Backbone of a tool changer arm with two grippers. Datum: shaft axis; z = 0 on the cam box side. All but the nameplate repeats at 180°.

- Clamping set: 53 H8, sleeve 32 long, ring 75
- Steel claw, z 9 to 25, from x 83, y 0.5 to 50, corner R11; M8 low-head screws (121, 17.5), (160.5, 41), gripping 3 mm; 8 mm dowels (91, 41), (160.5, 17.5)
- Plunger along x at y −18, z 17: 25 mm bushes between x 118 and 170; 18 mm spring from x 78.5; 12 mm tail
- Stop pin 8 × 28 from z = 0 at (144, −28)
- Lock sleeve 24 at (52, −18); M5 screws 19 each side, square to the radius, both faces
- Spare M5 threads (78, ±38)
- Nameplate studs 2 × 5, grid 52.5 × 33 about (−109.5, 11.5)
- 100 mm tools swing in from −y to x 225; axially each loads its claw with 500 N toward the cam box at pull-out, and 850 N the other way
- Light; coolant; 300 a year

Low weight and many accurate bores point to 7075 plate, milled and then anodised with the fits masked. At 300 a year dies wouldn't pay.

Thickness is 35 mm: the 32 mm sleeve plus a 3 mm recess that takes the clamp's ring. The 25 mm bush seat then keeps 4.5 mm of wall on the cam side and 4 mm on the other, where the ends are lowered by 1.5 mm.

The body ends 5 mm short of a seated tool, and 15 mm bevels clear its arc. A width of 100 mm covers the claw and leaves 23.5 mm beside the hub bore. Pull-out bends that section by 500 × 225 / 8,000 mm³ = 14 N/mm², and the 850 N the other way by 24 N/mm², both far below what 7075 yields at.

Each claw lies in a 25 mm deep rebate with R11 corners, which a cutter can reach. Its screw heads sit in counterbores down to z = 28, leaving the 3 mm to be clamped. Dowel holes are 7.98 mm, so the pins are tight here. The M5 flange holes are drilled through once and tapped from both faces.

CAD program (CadQuery, mm):

```python
"""Body."""

from math import atan2, degrees
import cadquery as cq

ENDS = (0, 180)
M5 = 5
M5_CORE = 4.2
M5_DEPTH = 13
M5_DRILLED = 16
BODY_L, BODY_W, BEVEL = 340, 100, 15
BODY_T = 35
STEP_X, STEP = 141, 1.5
GROOVE_Z = 17  # level of the claws' ribs and the plungers' axes
HUB_D = 53  # H8 seat of the clamping set
RECESS_D, RECESS = 76, 3
REBATE_X, REBATE_R = 82.5, 11
CLAW_SCREWS = [(121, 17.5), (160.5, 41)]
CLAW_DOWELS = [(91, 41), (160.5, 17.5)]
COUNTERBORE_D, SCREW_SEAT_Z = 15, 28
M8_CLEAR = 9
DOWEL_SEAT, DOWEL_DRILL = 7.98, 7.8  # the pins are tight in the body (P7) and locate in the claw (H7)
SPARE_HOLES, SPARE_SINK_D = [(78, 38), (78, -38)], 6
CLAW_T = 16
LOCK_X, LOCK_Y = 52, -18
SPRING_ROOM_D, SPRING_FLOOR_X, TAIL_HOLE_D = 23.5, 78.5, 13
STOP_X, STOP_OFFSET, STOP_L, STOP_HOLE_L = 144, 10, 28, 28.5
PLUNGER_SEAT_D = 25
PLUNGER_SEAT_L = 52
CAP_SCREWS = [(0, 19), (0, -19)]
CAP_ANGLE = degrees(atan2(LOCK_Y, LOCK_X))
CAP_PLACE = cq.Location((LOCK_X, LOCK_Y, 0), (0, 0, 1), CAP_ANGLE)
LINER_SEAT_D = 24
PLATE_AT = (-109.5, 11.5)
RIVET_GRID = (52.5, 33)
RIVET_D = 2
RIVET_HOLE_L = 6


def both_ends(points):
    """Each place, and its twin half a turn round the hub."""
    return [*points, *((-x, -y) for x, y in points)]


LOCKS = both_ends([(LOCK_X, LOCK_Y)])
STOP_PINS = both_ends([(STOP_X, LOCK_Y - STOP_OFFSET)])
FLANGE_SCREWS = both_ends([(CAP_PLACE * cq.Location((x, y, 0))).toTuple()[0][:2] for x, y in CAP_SCREWS])
PLATE_HOLES = [(i * RIVET_GRID[0] / 2, j * RIVET_GRID[1] / 2) for i, j in ((-1, -1), (-1, 1), (1, 1), (1, -1))]
RIVETS = [(PLATE_AT[0] + x, PLATE_AT[1] + y) for x, y in PLATE_HOLES]

body = (
    cq.Workplane("XY")
    .box(BODY_L, BODY_W, BODY_T, centered=(True, True, False))
    .edges("|Z")
    .edges("(>X and <Y) or (<X and >Y)")
    .chamfer(BEVEL)
)

# Lowered end, and the claw's rebate under it
lowered = cq.Workplane("XY", origin=(STEP_X, 0, BODY_T - STEP)).box(
    BODY_L, BODY_W, STEP, centered=(False, True, False)
)
rebate = (
    cq.Workplane("XY")
    .box(BODY_L, BODY_W, GROOVE_Z + CLAW_T / 2, centered=False)
    .edges("|Z")
    .fillet(REBATE_R)
    .translate((REBATE_X, 0, 0))
)
# Seat of the plunger's bushes, spring room, and the tail's way to the lock pin
plunger_bore = (
    cq.Workplane("YZ", origin=(BODY_L / 2, LOCK_Y, GROOVE_Z))
    .circle(PLUNGER_SEAT_D / 2)
    .extrude(-PLUNGER_SEAT_L)
    .moveTo(0, 0)
    .circle(SPRING_ROOM_D / 2)
    .extrude(-(BODY_L / 2 - SPRING_FLOOR_X))
    .moveTo(0, 0)
    .circle(TAIL_HOLE_D / 2)
    .extrude(-(BODY_L / 2 - LOCK_X))
)
for turn in ENDS:
    for tool in (lowered, rebate, plunger_bore):
        body = body.cut(tool.rotate((0, 0, 0), (0, 0, 1), turn))

body = (
    body.copyWorkplane(cq.Workplane("XY", origin=(0, 0, BODY_T)))
    .pushPoints([(0, 0)])
    .cboreHole(HUB_D, RECESS_D, RECESS)
    .pushPoints(LOCKS)
    .hole(LINER_SEAT_D)
    .pushPoints(both_ends(CLAW_SCREWS))
    .cboreHole(M8_CLEAR, COUNTERBORE_D, BODY_T - SCREW_SEAT_Z)
    .pushPoints(both_ends(CLAW_DOWELS))
    .hole(DOWEL_SEAT)
    .pushPoints(both_ends(SPARE_HOLES))
    .cskHole(M5, SPARE_SINK_D, 90, M5_DEPTH)
    .pushPoints(both_ends(SPARE_HOLES))
    .hole(M5_CORE, M5_DRILLED)
    .pushPoints(FLANGE_SCREWS)
    .hole(M5, M5_DEPTH)
    .pushPoints(FLANGE_SCREWS)
    .hole(M5_CORE)
    .pushPoints(RIVETS)
    .hole(RIVET_D, RIVET_HOLE_L)
)

body = (
    body.copyWorkplane(cq.Workplane("XY"))
    .pushPoints(FLANGE_SCREWS)
    .circle(M5 / 2)
    .cutBlind(M5_DEPTH)
    .pushPoints(STOP_PINS)
    .circle(DOWEL_SEAT / 2)
    .cutBlind(STOP_L)
    .pushPoints(STOP_PINS)
    .circle(DOWEL_DRILL / 2)
    .cutBlind(STOP_HOLE_L)
)

result = body
```
